- Closes the back and the outer side of a control cabinet 360 mm wide, 414 deep and 500 high. A 1.5 mm sheet already forms the floor, the roof and the side toward the machine.
- On the back: a switchgear panel of about 9 kg, on M5 screws 306 x 446 apart, centred. Also an air regulator on two M5 screws 34 apart, 36 from the machine side and 240 up.
- On the outer side, measured back from the front and up: an 80 mm fan at (170, 90) with M4 holes 71.5 apart, an air outlet at (250, 420), a 22 mm stop button at (60, 430).
- The door's lock is 250 up. Its tongue turns in behind the front edge, to 4 mm from the outer face, and pulls forward.
- Fingers must not reach the fan.
- 150 a year.

Back and outer side meet at a corner, so one bent sheet covers both and saves a weld seam. It is 497 mm high, to slip between floor and roof, where it is welded.

The lock needs something to pull on. I turn the front edge in by 14 mm; the tongue overlaps this lip by about 10 mm, and the lip also stiffens the side's free edge. At the machine side, the back's two corners are rounded by 2 mm to clear the bends of the other sheet.

DC01, 1.5 mm thick, matches the rest of the shell for welding. Screws pass right through for panel, regulator and fan, so plain holes do.

Fan and outlet each get a round vent of four rings of slots. The slots are 4 mm wide, too narrow for a finger, and three thin spokes hold the rings together. Both vents, the button's 22.5 mm hole and all screw holes are laser-cut in the flat. The sheet is painted with the welded cabinet.

The part in build123d (millimetres):

```python
"""Cabinet back."""

import math
from build123d import *

RIGHT = (1, 0, 0)
BACK = (0, 1, 0)
FRONT = (0, -1, 0)
UP = (0, 0, 1)
CUT = Mode.SUBTRACT
CLEAR = {3: 3.4, 4: 4.5, 5: 5.5, 6: 6.6, 8: 9, 10: 11, 12: 13.5, 16: 17.5}
SINK = {4: 8.2, 5: 9.5, 6: 11, 8: 15}
SKIN = 1.5
SHEET = 2
BEND_R = 2


def grid(xs, ys, zs):
    return [(x, y, z) for x in xs for y in ys for z in zs]


def row(first, pitch, count):
    return [first + pitch * k for k in range(count)]


def pair(middle, spacing):
    return middle - spacing / 2, middle + spacing / 2


FOOT_T = 11
FOOT_BOLT = (16, 30)
PLATEN = Pos(0, 0, FOOT_BOLT[1] - FOOT_T)
BEAM_X = (-495, 1881)
END_PLATE_T = 10
VENT_RINGS = (13, 19, 25, 31)
VENT_SLOT = 4
VENT_SPOKES = row(30, 120, 3)
CABINET_W = 360
CABINET_D = 414
CABINET_H = 500
LIP = 14
CABINET = PLATEN * Pos(BEAM_X[0] - END_PLATE_T, -196, 113)
STOP_BUTTON_AT = (-CABINET_W, 60, 430)
FAN_AT = (-CABINET_W, 170, 90)
FAN_SCREWS = pair(0, 71.5)
OUTLET_AT = (-CABINET_W, 250, 420)
REGULATOR_AT, REGULATOR_SCREW_XS = (-36, CABINET_D, 240), pair(0, 34)
PANEL_W, PANEL_H, PANEL_LIFT = 330, 470, 10
PANEL = CABINET * Location(Plane((-CABINET_W / 2, CABINET_D - SKIN - PANEL_LIFT - SHEET, CABINET_H / 2), RIGHT, FRONT))
PANEL_SCREWS = grid(pair(0, PANEL_W - 24), pair(0, PANEL_H - 24), [0])


def moved(location, points):
    return [tuple((location * Pos(p)).position) for p in points]


def seen_from(datum, points):
    return moved(datum.inverse(), points)


def boss(points, way, d, length, mode=Mode.ADD):
    with Locations(*[Plane(p, z_dir=way).location for p in points]):
        Cylinder(d / 2, length, align=(Align.CENTER, Align.CENTER, Align.MIN), mode=mode)


def bore(points, way, d, depth):
    boss(points, way, d, depth, CUT)


def screw_holes(points, way, m, depth, sink=0):
    bore(points, way, CLEAR[m], depth)
    if sink:
        bore(points, way, SINK[m], sink)


def outline(corners):
    """A sketch through corners (u, v) or (u, v, radius)."""
    turn = sum(a[0] * b[1] - b[0] * a[1] for a, b in zip(corners, [*corners[1:], corners[0]]))
    with BuildSketch() as sketch:
        Polygon(*[c[:2] for c in corners[::1 if turn > 0 else -1]], align=None)
        for u, v, radius in (c for c in corners if len(c) > 2):
            fillet(sketch.vertices().sort_by_distance((u, v, 0))[0], radius)
    return sketch.sketch


def prism(sketch, axis, span, mode=Mode.ADD):
    """Extrudes a sketch along "x" (drawn in y, z), "y" (in x, z) or "z" (in x, y), between two values."""
    plane, way = {"x": (Plane.YZ, RIGHT), "y": (Plane.XZ, BACK), "z": (Plane.XY, UP)}[axis]
    extrude(Pos(Vector(way) * min(span)) * (plane * sketch), amount=abs(span[1] - span[0]), dir=way, mode=mode)


def bent(line, t, r=BEND_R):
    """The section of a bent sheet, t thick to the left of the line, with inside radius r."""
    ways = [(Vector(b) - Vector(a)).normalized() for a, b in zip(line, line[1:])]
    near, far = [], []
    for k, point in enumerate(line):
        before, after = ways[max(k - 1, 0)], ways[min(k, len(ways) - 1)]
        other = Vector(point) + Vector(UP).cross(before + after) * (t / (1 + before.dot(after)))
        turn = before.cross(after).Z
        radii = [(), ()] if abs(turn) < 1e-9 else [(r + t,), (r,)][::1 if turn > 0 else -1]
        near.append((*point, *radii[0]))
        far.append((other.X, other.Y, *radii[1]))
    return outline(near + far[::-1])


def ring_vent(centres):
    """A round vent: rings of curved slots between three spokes."""
    with BuildSketch() as sketch:
        for radius in VENT_RINGS:
            web = math.degrees((VENT_SLOT / 2 + 1.2) / radius)
            for u, v in centres:
                for start in VENT_SPOKES:
                    SlotArc(Edge.make_circle(radius, Plane((u, v, 0)).rotated((0, 0, start)), web, 360 / len(VENT_SPOKES) - web), VENT_SLOT)
    return sketch.sketch


FAN_HOLES = grid([FAN_AT[0]], [FAN_AT[1] + d for d in FAN_SCREWS], [FAN_AT[2] + d for d in FAN_SCREWS])
REGULATOR_SCREWS = grid([REGULATOR_AT[0] + d for d in REGULATOR_SCREW_XS], [CABINET_D], [REGULATOR_AT[2]])

with BuildPart() as back:
    prism(bent([(-SKIN, CABINET_D), (-CABINET_W, CABINET_D), (-CABINET_W, 0), (LIP - CABINET_W, 0)], SKIN), "z", (SKIN, CABINET_H - SKIN))
    fillet(back.faces().sort_by(Axis.X)[-1].edges().filter_by(Axis.Y), BEND_R)
    screw_holes(seen_from(CABINET, moved(PANEL, PANEL_SCREWS)), BACK, 5, 2 * PANEL_LIFT)
    screw_holes(REGULATOR_SCREWS, FRONT, 5, SKIN)
    screw_holes(FAN_HOLES, RIGHT, 4, SKIN)
    bore([STOP_BUTTON_AT], RIGHT, 22.5, SKIN)
    prism(ring_vent([FAN_AT[1:], OUTLET_AT[1:]]), "x", (-CABINET_W, SKIN - CABINET_W), CUT)

result = back.part
```
